The drive wheel of a mobile robot is pressed to the floor by a coil spring. An M10 screw above the spring sets its load, and needs a fixed thread in the frame.

- Neighbours: a frame wall, 4 mm thick, and a bulkhead at right angles to it, both mild steel. The wall may be cut through.
- Datum: the inside corner between the two. The screw's axis is upright, 35 mm from the wall and 44 mm from the bulkhead.
- Load: 550 N upward at rest, 670 N with the wheel fully raised, for the robot's whole life.
- A lock nut, 16 mm across flats, bears on top.
- Room: a motor driver begins 68 mm from the bulkhead; the outer cover is 145 mm from the wall.
- Needed: 120 a year.

The screw pushes up on a short bracket. Two steel plates meet right beside it, so a flat plate welded into their corner does the job without a fold or a rib.

It is laser cut from 8 mm S235 and tapped M10. The thickness gives the screw more than five turns of thread, with no nut to weld on. Even if the wall's weld carried everything, the stress there would be 670 × 35 / (62 × 8² / 6) = 35 MPa; the second weld, along the bulkhead, lowers it further.

The plate is 57 mm wide and 62 mm long, which leaves 6 mm to the motor driver. That puts 22 mm of steel outside the screw's axis, enough for the lock nut to bear on fully. A tab 30 mm long goes through the wall and fixes the height, so the thread stands over the spring before any welding. The free outer corner is cut off by 6 mm. The thread is masked when the frame is coated.

The part in build123d (millimetres):

```python
"""Spring shelf. x runs outward from the robot's middle, y toward the bulkhead, z up from the plate's underside; the corner of wall and bulkhead is at x = 178, y = 144."""

from functools import cache
from build123d import *

WALL_T = 4
TAB = 30
WALL_X = 174
BAY_Y = 144
AXLE_Y = 30
ARM_IN = 193
ARM_T = 40
ARM_MID = ARM_IN + ARM_T / 2
SPRING_Y = 70
SPRING_SHELF_T = 8
SHELF_OUT = 235
CUT = Mode.SUBTRACT


def outline(points, radius=0, plane=Plane.XY):
    """A sketch of straight sides, with rounded corners."""
    with BuildSketch(plane) as sketch:
        area = sum(a[0] * b[1] - a[1] * b[0] for a, b in zip(points, points[1:] + points[:1]))
        Polygon(*(points if area > 0 else points[::-1]), align=None)
        if radius:
            fillet(sketch.vertices(), radius)
    return sketch.sketch


def circles(diameter, points=((0, 0),), plane=Plane.XY):
    """A sketch of round holes."""
    with BuildSketch(plane) as sketch:
        with Locations(*points):
            Circle(diameter / 2)
    return sketch.sketch


def pierce(sketch, depth=8):
    """Cuts a sketch through the wall that it lies on."""
    extrude(sketch, amount=depth, both=True, mode=CUT)


def tabs(width, height, points):
    with BuildSketch() as sketch:
        with Locations(*points):
            Rectangle(width, height)
    return sketch.sketch


SPRING_TAB = (AXLE_Y + SPRING_Y + 6, TAB)


def side_shelf(front, rear, out, thickness, tab, thread, at):
    x = WALL_X + WALL_T
    with BuildPart() as shelf:
        extrude(outline([(x, front), (out - 6, front), (out, front + 6), (out, rear), (x, rear)]), thickness)
        extrude(tabs(2 * WALL_T, tab[1], [(x, tab[0])]), thickness)
        pierce(circles(thread, [at]))
    return shelf.part


@cache
def make_spring_shelf():
    return side_shelf(AXLE_Y + SPRING_Y - 18, BAY_Y, SHELF_OUT, SPRING_SHELF_T, SPRING_TAB, 10, (ARM_MID, AXLE_Y + SPRING_Y))


result = make_spring_shelf()
```
